Forty of these runners a year go under a 311 kg drone, two to each aircraft. Measured from the runner's middle, four 25 mm steel legs are welded on top at ±230 and ±554 mm, and a rubber buffer 1,200 mm long is bonded centrally underneath, holding the runner's underside 30 mm off the ground. A rubber ferrule, 35 mm across, is pushed over each end. A hard landing brings 3.1 kN upward, spread along the buffer, with 1.5 kN sideways; when the nose is low, the runner itself must catch the aircraft at least 750 mm from its middle.

The runner is a beam on four legs, loaded from below. Its longest span between legs is 460 mm. With 3.1 kN spread over 1,200 mm, the moment there is at most 2.6 N/mm × 460² / 8 = 69 N m.

A 30 × 1.5 mm tube has a section modulus of 912 mm³, which gives 75 MPa between the legs, or about 85 MPa with the sideways load. At the leg welds the sideways load also bends runner and legs together as a frame, and the stress there reaches 320 MPa. S355 keeps its 355 MPa yield beside the leg welds, so the thin wall is enough, but with only a tenth to spare.

The length is 1,730 mm. Each end reaches 865 mm from the middle, 265 mm past the buffer, and its ferrule, 27.5 mm off the ground, touches once the nose drops by about 6°. That end stands 311 mm beyond its last leg, so it yields at 355 × 912 / 311 = 1.0 kN; a harder nose-low landing bends it.

The tube is sawn square and needs no notches, because the legs are shaped to fit round it.

CAD program (CadQuery, mm):

```python
"""Skid: the runner, along x from one end at x = 0, z up. Its middle, from which the brief measures, is at x = 865."""

import cadquery as cq

SKID_D = 30
SKID_WALL = 1.5  # S355: the welds see 22 MPa standing, and 320 in a 2 g touchdown with the worst drift at a friction of 0.5
SKID_L = 1730

result = (
    cq.Workplane("YZ")
    .circle(SKID_D / 2)
    .circle(SKID_D / 2 - SKID_WALL)
    .extrude(SKID_L)
)
```
